- Fixed core of a drone's lift motor, which hangs under a plate with its rotor at the bottom. It holds the windings and both bearings.
- Datum: the plate's underside, z = 0, down negative.
- Plate: four M5 screws on a 70 mm circle, reaching 8 mm below it. Cooling air comes through three 12 mm holes on a 62 mm circle, a quarter turn apart and midway between the screws.
- Bearings: 6904 (20 x 37 x 9) at z -63 to -54; 6002 (15 x 32 x 9) at -13 to -4, free to slide, with a wave spring under it (26.5 x 31.5, 1.5 high).
- Winding stack: bore 44, z -57 to -21, its frame up to -19. Two keyways, opposite each other, 3.1 wide and 2.2 deep, are open from the top down to -27.
- A sensor limits the top to 94 mm diameter.
- 38 N m peak; the rotor pushes upward.
- 160 a year.

Both bearing seats and the winding's seat must share one axis, so this is a turned part, in 6061 for low weight and good heat flow.

The rotor's thrust pushes the lower bearing up, so its seat ends in a shoulder at z -54 that takes it. The upper seat is a sliding fit, with a ledge for the spring, which preloads both bearings.

An 84 mm flange, 8 mm thick, carries the M5 threads and stays clear of the sensor. It has four 12 mm holes; the three that meet the plate's let the air down into the windings. Below, a shoulder at -19 stops the winding on its 43.96 mm seat. The wall there is 3.5 mm at the bearing and 5 above.

Adhesive alone shouldn't hold 38 N m when hot. Two bonded steel keys stand 2 mm out into the keyways, and take 826 N each at 23 mm radius. With round 3 mm pins, 4 mm deep, that would be 69 MPa on average, but the overhang tilts them, and at the mouth of each hole they would press with 826 x (4 x 4 + 6 x 1) / (3 x 4²) = 379 MPa. 6061-T6 yields at 276 MPa, so pins wouldn't hold the peak without the adhesive. Each key is therefore 3 mm wide, 6 high and 5.5 long with square ends, at z -21 to -26.5, in a slot 3.1 wide and 4 deep, from z -19.4 to -28.1. It lies between the slot's round ends, so its whole length bears, and the pressure comes down to 826 x (4 x 4 + 6 x 1) / (5.5 x 4²) = 207 MPa.

CAD program (FreeCAD, mm):

```python
"""Motor carrier."""

import math
import FreeCAD as App
import Part
from FreeCAD import Vector

BOND = 0.05  # a bond line
MOUNT_R = 42
MOUNT_PCD = 70
FLANGE_T, STATOR_SEAT_D, CARRIER_END = 8, 44, -63
BEARING, MAIN_BEARING, BEARING_ZS = (15, 32, 9, 20.4), (20, 37, 9, 25.1), (-13, CARRIER_END)  # 6002 above, 6904 at the rotor: bore, outside, width, inner ring
WAVE_SPRING = (26.5, 31.5, 0.4, 1.5)  # under the upper bearing's floating outer ring: bore, outside, strip, fitted height
STACK_Z = (-57, -21)
STATOR_KEY = (3, 5.5, 4)  # two steel keys, 6 high, take the stator's torque: width, length, how deep they sit
DOWN = Vector(0, 0, -1)


def ring_of(count, pcd, start=45):
    return [(pcd / 2 * math.cos(a), pcd / 2 * math.sin(a)) for a in (math.radians(start + 360 * k / count) for k in range(count))]


def turned(profile):
    """A body of revolution about z, from its corners (radius, z)."""
    points = [Vector(r, 0, z) for r, z in profile]
    face = Part.Face(Part.makePolygon(points + points[:1]))
    return face.revolve(Vector(0, 0, 0), Vector(0, 0, 1), 360)


CARRIER_VENTS = (12, 62)  # air passes down through plate and carrier into the windings: diameter, circle
STATOR_SHOULDER = STACK_Z[1] + 2
CARRIER_HOLES = [*((x, y, 5) for x, y in ring_of(4, MOUNT_PCD)), *((x, y, CARRIER_VENTS[0]) for x, y in ring_of(4, CARRIER_VENTS[1], 0))]
CARRIER_OUT = [(MOUNT_R - 0.5, 0), (MOUNT_R, -0.5), (MOUNT_R, -FLANGE_T), (STATOR_SEAT_D / 2 + 2.5, -FLANGE_T), (STATOR_SEAT_D / 2 + 2.5, STATOR_SHOULDER),
               (STATOR_SEAT_D / 2 - 0.02, STATOR_SHOULDER), (STATOR_SEAT_D / 2 - 0.02, CARRIER_END + 0.5), (STATOR_SEAT_D / 2 - 0.52, CARRIER_END)]
SEAT_R, FLOAT_R, LAND_R = MAIN_BEARING[1] / 2 - 0.01, BEARING[1] / 2 + 0.01, WAVE_SPRING[0] / 2  # the seats are 37 N7 and 32 G7
SPRING_Z, MAIN_TOP = BEARING_ZS[0] - WAVE_SPRING[3], BEARING_ZS[1] + MAIN_BEARING[2]
CARRIER_IN = [(SEAT_R + 0.5, CARRIER_END), (SEAT_R, CARRIER_END + 0.5), (SEAT_R, MAIN_TOP), (SEAT_R - 1.5, MAIN_TOP), (SEAT_R - 1.5, STATOR_SHOULDER), (LAND_R, STATOR_SHOULDER),
              (LAND_R, SPRING_Z), (FLOAT_R, SPRING_Z), (FLOAT_R, -0.5), (FLOAT_R + 0.5, 0)]
STATOR_SLOT = (STATOR_KEY[1] + STATOR_KEY[0] + 4 * BOND, STATOR_KEY[0] + 2 * BOND)  # length, width; a key's square ends lie between its round ones


def key_slot(side):
    length, width = STATOR_SLOT
    x, r = side * STATOR_SEAT_D / 2, width / 2
    middle = STACK_Z[1] - STATOR_KEY[1] / 2
    low, high = middle - length / 2 + r, middle + length / 2 - r
    a, b, c, d = Vector(x, -r, low), Vector(x, -r, high), Vector(x, r, high), Vector(x, r, low)
    outline = Part.Wire([
        Part.LineSegment(a, b).toShape(),
        Part.Arc(b, Vector(x, 0, high + r), c).toShape(),
        Part.LineSegment(c, d).toShape(),
        Part.Arc(d, Vector(x, 0, low - r), a).toShape(),
    ])
    return Part.Face(outline).extrude(Vector(-side * STATOR_KEY[2], 0, 0))


def make_carrier():
    carrier = turned(CARRIER_OUT + CARRIER_IN)
    carrier = carrier.cut([Part.makeCylinder(d / 2, FLANGE_T, Vector(x, y, 0), DOWN) for x, y, d in CARRIER_HOLES])
    return carrier.cut([key_slot(side) for side in (1, -1)])


result = make_carrier()
Part.show(result)
```
